- Left hind leg of a plush walking toy. It swings 13° each way about the hip, about once a second.
- Datum: hip axis, and x outward from the body's middle plane.
- Hip pin: steel, Ø4, fixed. The body's wall ends at x 30, the pin's head begins at 47.2.
- Drive: a link's peg, Ø5, 16 mm above the hip axis, from x 34.8 to 39.9. The link itself lies inside x 34.8.
- Sole: soft, centred at x 45.7. Its slot is 15.2 mm wide fore and aft, with its floor 51 mm below the hip axis. The floor is a web 1.3 mm thick with a Ø4.8 hole in the middle.
- Screws: tapping, 2.2 × 5, with a Ø7 flange. One holds the sole from below, and one in the end of the link's peg keeps the leg on it.
- Plush and wadding surround the leg.
- If a child holds the paw, the link pushes with 40 N and the paw takes 12 N. Paws are also pushed sideways.
- 100,000 a year.

The leg is a lever with a bearing at the hip, one above it and a foot below. I mould it in ABS as an open channel: a 1.5 mm floor with rims 1.5 mm thick at the hip, which thin to 0.9 mm at their edges just above the foot. The weakest section is the arm beside its pocket, 10.5 mm below the peg: 40 × 10.5 = 420 N mm on about 40 mm³, or 11 MPa.

A sideways push on the paw tries to tilt the leg on its pin. The hub therefore fills nearly all the room, from x 30.3 to 47, so 15.8 mm of bearing between its lead-ins resists it. The bore is 4.15 mm and opens slightly toward both ends for the mould's pins.

The link's peg runs in a 5.3 mm bore. The foot is hollow, 15 mm wide, and reaches across to x 52.7, past the sole's middle. A 4.6 mm stud under it passes through the sole's web and ends 0.19 mm short. A flanged screw bears on the stud and squeezes the web by just that much. The foot's draft lifts its underside there by 9.2 × tan 0.7° = 0.11 mm, so the stud reaches only 1 mm below the level of the slot's floor. At 1.1 mm it would end 0.09 mm short, which moulding tolerances can use up. The stud and its hole need a side core.

The part in CadQuery (millimetres):

```python
"""Left hind leg."""

import math
import cadquery as cq

HIP = (75, 55)
ROCKER = 16
LEG_HIGH, PAW_X = HIP[1], 45.7
DRAFT = 1
LEAST = 0.7
LEAD = 0.5
CORNER, ROOT = 0.6, 0.4  # radii of the inside corners: between walls, and at the roots of ribs and bosses
PILOT = 1.75
ECCENTRIC_X = 30.3
CRANK_PIN = 5
LEG_X = 35
LEG_T = 1.5
CRANK_BOSS_X = 39.6
LEG_RIM = 1.3
HUB_END, CROSS_PIN = 47, 4  # the leg's outer face, and the pin through the body
PLAY, SNUG = 0.3, 0.15  # on the diameter: of the moulded bearings, and of what runs on a ground pin
FOOT_HALF, FOOT_Z, FOOT_HIGH, FOOT_REACH = 7.5, 4, 10, 7
STUD_D = 4.6
STUD_Z = 3  # the stud's end, above the tread: the draft lifts the foot's underside 0.11 there, and the screw squeezes the web by 0.19


def band(wheels, grow=0):
    """The outline of a band laid round circles (x, y, radius)."""
    wheels = [(cq.Vector(x, y, 0), r + grow) for x, y, r in wheels]
    pairs = list(zip(wheels, wheels[1:] + wheels[:1]))
    turns = [math.atan2((q - p).y, (q - p).x) - math.acos((r - s) / (q - p).Length) for (p, r), (q, s) in pairs]
    outline = cq.Workplane("XY")
    for k, ((p, r), (q, s)) in enumerate(pairs):
        wrap = (turns[k] - turns[k - 1]) % math.tau
        ways = [cq.Vector(math.cos(a), math.sin(a), 0) for a in (turns[k] - wrap, turns[k] - wrap / 2, turns[k])]
        start, middle, end = (p + way * r for way in ways)
        if k == 0:
            outline = outline.moveTo(start.x, start.y)
        to = q + ways[2] * s
        outline = outline.threePointArc((middle.x, middle.y), (end.x, end.y)).lineTo(to.x, to.y)
    return outline.close()


def oblong(x0, x1, y0, y1, r=0.4):
    """The four corner circles of a rounded rectangle."""
    return (x0 + r, y0 + r, r), (x1 - r, y0 + r, r), (x1 - r, y1 - r, r), (x0 + r, y1 - r, r)


def prism(wheels, z0, z1, draft=DRAFT, grow=0):
    """An outline at z0, drawn to z1. It narrows on the way, or widens if the draft is negative."""
    high = abs(z1 - z0)
    if draft < 0:
        return prism(wheels, z1, z0, -draft, grow - high * math.tan(math.radians(draft)))
    solid = band(wheels, grow).extrude(high, taper=draft)
    if z1 < z0:
        solid = solid.mirror("XY")
    return solid.translate((0, 0, z0))


def peg(at, d, z0, z1, draft=0):
    """A round boss or hole that is d across at z0, with draft as for a prism."""
    high, base, way = abs(z1 - z0), cq.Vector(at[0], at[1], z0), cq.Vector(0, 0, z1 - z0)
    if not draft:
        return cq.Solid.makeCylinder(d / 2, high, base, way)
    return cq.Solid.makeCone(d / 2, d / 2 - high * math.tan(math.radians(draft)), high, base, way)


def eased(core, mouth, r=CORNER):
    """The core of a pocket that opens at the height mouth, rounded at its floor and in its corners."""
    return core.edges().filter(lambda e: abs(e.Center().z - mouth) > 0.001).fillet(r)


def lead_in(at, d, z, way, size=LEAD):
    """The chamfer at the mouth of a hole that runs from z the given way."""
    return peg(at, d + 2 * size, z, z + way * size, 45)


O = (0, 0)
FOOT_TIP = PAW_X + FOOT_REACH


def upright(d, z0, z1):
    """In the leg's side view, a round under the middle of its paw."""
    return cq.Workplane("XZ", origin=(0, z1 - LEG_HIGH, PAW_X)).circle(d / 2).extrude(z1 - z0)


def leg_outline(low, r, head):
    """From an ankle with corners of radius r, low above the foot's underside, up round the circle of a head."""
    return *oblong(0.4 - FOOT_HALF, FOOT_HALF - 0.4, FOOT_Z - LEG_HIGH + low, 0, r)[:2], head


def shank(leg, root, outline, channel):
    """A channel, and the hollow foot that reaches across the paw."""
    sole, face = FOOT_Z - LEG_HIGH, LEG_X + LEG_T
    foot = oblong(-FOOT_HALF, FOOT_HALF, sole, sole + FOOT_HIGH, 2)
    post = prism(oblong(-STUD_D / 2, STUD_D / 2, sole - 1, sole + 5.8, 1), FOOT_TIP, root, -LEAST)
    return (
        leg.union(prism(outline, LEG_X, face, 0))
        .union(prism(outline, face, HUB_END, LEAST))
        .cut(eased(prism(channel, face, HUB_END, -LEAST, -LEG_RIM - 0.15), HUB_END))
        .union(prism(foot, LEG_X, face, 0))
        .union(prism(foot, root, FOOT_TIP, LEAST))
        .cut(eased(prism(foot, FOOT_TIP, root, LEAST, -1.3).cut(post), FOOT_TIP, ROOT))
        .union(upright(STUD_D, STUD_Z, FOOT_Z + 1))
        .cut(upright(PILOT, -30, STUD_Z + 5.6))
    )


def leg_eye(leg, at):
    """The bearing on a crank's or a link's pin."""
    return (
        leg.union(peg(at, CRANK_PIN + 4.4, LEG_X + LEG_T, CRANK_BOSS_X, LEAST))
        .cut(peg(at, CRANK_PIN + PLAY, LEG_X, CRANK_BOSS_X))
        .cut(lead_in(at, CRANK_PIN + PLAY, LEG_X, 1, 0.3))
    )


def make_left_hind_leg():
    """Drawn in side view about the hip axis: x runs rearward, y up, and z outward from the body's middle plane (the brief's x).
    Its long hub reaches in to the body's wall, and carries a sideways push on the paw."""
    eye, face, bore = (0, ROCKER), LEG_X + LEG_T, CROSS_PIN + SNUG
    arm = ((0, 0, 4.2), (*eye, 4.2))
    leg = (
        prism(arm, LEG_X, face, 0)
        .union(peg(eye, CRANK_PIN + 4.4, LEG_X, face))
        .union(prism(arm, face, CRANK_BOSS_X - 0.5, LEAST))
        .cut(eased(prism(oblong(-2.7, 2.7, 5.5, ROCKER - 5.5, 1), face, CRANK_BOSS_X, -LEAST), CRANK_BOSS_X))
    )
    leg = shank(leg, face, leg_outline(3, 2, (0, 0, 4.6)), leg_outline(FOOT_HIGH - LEG_RIM, 2.5, (0, -7, 4.9)))
    leg = leg_eye(leg, eye)
    # the hub, with a fillet where it meets the leg
    leg = (
        leg.union(peg(O, 7.6, LEG_X + 0.5, ECCENTRIC_X, LEAST))
        .edges(cq.selectors.BoxSelector((-4, -4, LEG_X - 0.1), (4, 4, LEG_X + 0.1), boundingbox=True))
        .fillet(ROOT)
    )
    return (
        leg.cut(peg(O, bore, face, HUB_END, -0.5))
        .cut(peg(O, bore, face, ECCENTRIC_X, -0.5))
        .cut(lead_in(O, bore, ECCENTRIC_X, 1))
        .cut(lead_in(O, bore + 0.1, HUB_END, -1))
    )


result = make_left_hind_leg()
```
